- The visible face of a tool drawer, one of five stacked in a bay.
- Datum: centre of its outer face.
- The bay is 500 mm wide, and drawers repeat every 159.5 mm. Gaps all round should look even and stay between 2 and 3.5 mm.
- The drawer tray's front wall lies against its back: 463.6 mm wide, from 68 mm below the datum to 52 mm above. The tray's top lips reach 240 mm to either side.
- A bar pull sits on the face, held by two M4 screws from inside the tray, 338 mm apart at the datum's height.
- The drawer slides begin 23 mm behind the outer face.
- Load: a 300 N pull on a locked drawer, shared by the two screws.
- 15,000 a year, painted, in damp garages.

A shallow pan in 1.2 mm DC01 gives a stiff face from one sheet. At 495 x 157 mm it leaves 2.5 mm on every side, inside the allowed range: 0.5 mm above its lower limit and 1 mm below its upper.

The four edges are folded back 20 mm. They stiffen the face and hide the tray's edges, and end 3 mm before the slides. Inside, the pan is 492.6 mm wide, which clears the tray's lips by more than 5 mm a side.

Two 4.5 mm holes, 338 mm apart, let the pull's screws through. Each screw also clamps the tray's wall behind, so 150 N a screw goes into both sheets and not only into the spot welds between them.

At 15,000 a year a compound die pays: it cuts the blank and both holes in one stroke. The press brake then folds the edges, the corners are welded and the drawer is powder coated.

The model, in OpenSCAD:

```openscad
// Drawer front. It lies on its outer face, whose centre is the origin: z points to the rear, and y runs along its height.

$fn = 96;

T = 1.2;
BEND = 2 * T;
SEAM = 0.2;                            // gap in the corners of pans
CLEAR = 4.5;                           // for M4 and ST4.2 screws
BAY = 500;
OPENING = 800;
GAP = 2.5;
PITCH = (OPENING - GAP) / 5;
FRONT_W = BAY - 2 * GAP;
FRONT_H = PITCH - GAP;
FRONT_T = 20;
PULL_L = 354;
PULL_EDGE = 8;
PULL_HOLES = [PULL_EDGE - PULL_L / 2, PULL_L / 2 - PULL_EDGE];
EPS = 0.1;

// A rectangle that stands on the x axis, with its lower corners rounded.
module round_bottom(w, h, r) {
    hull() {
        for (x = [r - w / 2, w / 2 - r])
            translate([x, r]) circle(r);
        translate([-w / 2, r]) square([w, h - r]);
    }
}

// A strip of sheet, bent up at both ends.
module folded(w, h, width, t = T) {
    rotate([90, 0, 0])
        linear_extrude(width, center = true)
            difference() {
                round_bottom(w, h, 2 * t);
                translate([0, t]) round_bottom(w - 2 * t, h, t);
            }
}

// Four walls folded up, meeting at the corners.
module pan(w, d, h) {
    x = (w - T) / 2;
    y = (d - T) / 2;

    folded(w, h, d - 2 * BEND);
    rotate([0, 0, 90]) folded(d, h, w - 2 * BEND);

    translate([0, 0, BEND])
        linear_extrude(h - BEND) {
            // side walls
            for (sx = [-x, x])
                translate([sx, 0]) square([T, d - 2 * (T + SEAM)], center = true);
            // end walls
            for (sy = [-y, y])
                translate([0, sy]) square([w, T], center = true);
        }
}

module front() {
    difference() {
        pan(FRONT_W, FRONT_H, FRONT_T);
        for (x = PULL_HOLES)
            translate([x, 0, -EPS]) cylinder(h = T + 2 * EPS, d = CLEAR);
    }
}

front();
```
